Each rotor of a folding drone sits at the end of an arm. This piece spans from the hinge block to the motor mount. Distances are from the hinge face.
- Hinge block: socket 28.1 mm, from 24 to 56 mm, bonded, with a 3.2 mm rivet from each side at 44 mm.
- Motor mount: slit socket 28.1 mm, from 364 to 424 mm, clamped, with one 3.2 mm rivet from one side at 398 mm. That rivet sets the rotor upright.
- An 8 mm cable and a 2 mm lead run inside, and their slack slides in as the arm opens.
- Load: 74 N of thrust upwards at 468 mm.
- Every gram counts, as there are eight on each machine.
- Number: 800 a year.

Thrust bends the arm most where it leaves the hinge block: 74 N × 0.412 m = 30.5 N m. A 28 mm tube with a 1 mm wall sees 55 MPa there, which 6061-T6 carries for long service. A 2 mm wall would add 85 g an arm, or 0.7 kg a machine, for strength that nothing needs.

The tube is sawn to 400 mm, so it fills both sockets to their floors. Its 26 mm bore leaves the cable slack free to slide.

Blind rivets stand only about 3 mm into that bore and leave 20 mm between the pair, where a through bolt would cross the cable's way. Their 3.3 mm holes are in the sides, near the neutral axis for lift: a pair 20 mm from the hinge end and a single one at 374 mm. All lie in one plane, so one drilling fixture sets the rotor upright to the hinge.

The part in build123d (millimetres):

```python
"""Arm tube."""

from functools import cache
from build123d import *

ARM = 468  # hinge face to rotor axis
CLEAR = {3: 3.4, 4: 4.5, 5: 5.5}
RIVET_HOLE = 3.3  # for blind rivets 3.2, which leave the cable ways free
KNUCKLE_HEAD = 24
KNUCKLE_RIVET = 44
TUBE_D, TUBE_WALL = 28, 1
TUBE_SEAT = 44
MOUNT_RIVET = 70  # back from the rotor's axis; it sets that axis upright and keeps the pod on
TUBE_LEN = ARM - TUBE_SEAT - KNUCKLE_HEAD


def tube(outside, bore, length):
    with BuildPart() as p:
        with BuildSketch():
            Circle(outside / 2)
            Circle(bore / 2, mode=Mode.SUBTRACT)
        extrude(amount=length)
    return p.part


def cross_hole(outside, z, d=CLEAR[3]):
    """Along y through a tube, for an M3 bolt or a pair of rivets."""
    with BuildPart() as p:
        with Locations((0, 0, z)):
            Cylinder(d / 2, outside + 2, rotation=(90, 0, 0))
    return p.part


TUBE_RIVET = ARM - MOUNT_RIVET - KNUCKLE_HEAD


@cache
def make_arm_tube():
    """z runs outward from the tube's hinge end, which lies 24 mm from the hinge face; -x is up."""
    with BuildPart() as p:
        add(tube(TUBE_D, TUBE_D - 2 * TUBE_WALL, TUBE_LEN))
        add(cross_hole(TUBE_D, KNUCKLE_RIVET - KNUCKLE_HEAD, RIVET_HOLE), mode=Mode.SUBTRACT)
        with Locations(Plane((0, -TUBE_D / 2, TUBE_RIVET), z_dir=(0, -1, 0))):
            Hole(RIVET_HOLE / 2, TUBE_D / 2)
    return p.part


result = make_arm_tube()
```
